On a patient lifting frame, a 38 mm arm tube carries the right forearm and sags too much on its own; this part props it from the central boom. Take as datum the point on the boom's flat side wall, 100 mm high and 2.5 mm thick, at mid-height. The arm tube runs straight forward, its axis 292 mm outboard and 130 mm above the datum, and is free for a joint from 133 to 478 mm ahead. A hip drive moves beyond 440 mm ahead, below the tube. Of 500 N on the forearm, the part takes about 250 N downward at its outer end. Both neighbours are painted mild steel weldments, used indoors. 120 are needed a year.

The tube leaves the boom square to its wall, so that end is a plain saw cut, and runs below the arm tube: straight out to 292 mm, forward, then up at 40° to the tube's underside, about 390 mm ahead of the datum. One mild steel tube, 32 × 2 mm, does this with two bends of 60 mm radius and welds to both neighbours without brackets.

At the boom, 250 N gives 73 N m of bending and 98 N m of twist. Together that is about 84 MPa, well under the steel's 235 MPa. A round tube suits the twist. The upper end is notched to 38.25 mm, so it sits round the arm tube with a narrow gap for the weld.

Neither neighbour is pierced where the tube lands, so the two welds would seal it, and the air heated inside would blow through the last of the bead. A 4 mm hole through one wall lets that air out. It is on the inboard side of the forward run, 150 mm ahead of the datum, and at mid-height, where bending by the 250 N hardly stresses the wall.

CAD program (build123d, mm):

```python
"""Right brace."""

import math
from build123d import *

HIP_Z = 1035
BOOM_W = 80
ARM_X = 332
ARM_Z = 1165
ARM_D, ARM_WALL, ARM_R = 38, 2, 60
BRACE_D, BRACE_Y, BRACE_KNEE_Y, BRACE_ANGLE = 32, 688, 430, 40
X, Y = Vector(1, 0, 0), Vector(0, 1, 0)
CUT = Mode.SUBTRACT


def outline(*corners):
    """A polygon of (x, y) or (x, y, corner radius)."""
    with BuildSketch() as sketch:
        with BuildLine():
            Polyline([c[:2] for c in corners], close=True)
        make_face()
        for x, y, radius in (c for c in corners if len(c) == 3):
            fillet(sketch.vertices().sort_by_distance((x, y, 0))[0], radius)
    return sketch.sketch


def disc(d, at=(0, 0)):
    with BuildSketch() as sketch:
        with Locations(at):
            Circle(d / 2)
    return sketch.sketch


def bored(profile, mouths, way):
    """Cuts a hole of (diameter, depth) corners at each mouth."""
    section = Plane.XZ * outline(*[(d / 2, z) for d, z in [(0, 0), *profile]])
    tool = Solid.revolve(section.face(), 360, Axis.Z)
    add([Plane(mouth, z_dir=way) * tool for mouth in mouths], mode=CUT)


def drilled(d, mouths, way, depth, point=False):
    bored([(d, 0), (d, depth), (0, depth + 0.3 * d * point)], mouths, way)


def bent_tube(corners, radius, d, wall):
    with BuildLine() as path:
        FilletPolyline(corners, radius=radius)
    mouth = Plane(corners[0], z_dir=Vector(corners[1]) - Vector(corners[0]))
    sweep(mouth * (disc(d) - disc(d - 2 * wall)), path.wire())


ARM_OUT = ARM_X - BOOM_W / 2
BRACE_RISE = ARM_Z - HIP_Z
BRACE_TIP_Z = BRACE_RISE - 5
BRACE_TIP_Y = BRACE_KNEE_Y - BRACE_Y - BRACE_TIP_Z / math.tan(math.radians(BRACE_ANGLE))


def brace_corners(side):
    return [(0, 0, 0), (side * ARM_OUT, 0, 0), (side * ARM_OUT, BRACE_KNEE_Y - BRACE_Y, 0), (side * ARM_OUT, BRACE_TIP_Y, BRACE_TIP_Z)]


side = -1

with BuildPart() as tube:
    bent_tube(brace_corners(side), ARM_R, BRACE_D, ARM_WALL)
    drilled(ARM_D + 0.25, [(side * ARM_OUT, BRACE_TIP_Y - 80, BRACE_RISE)], Y, 160)  # coped to the arm tube
    drilled(4, [(side * ARM_OUT, -150, 0)], X * -side, BRACE_D)  # weld vent, from the tube's axis out through the inboard wall

result = tube.part
```
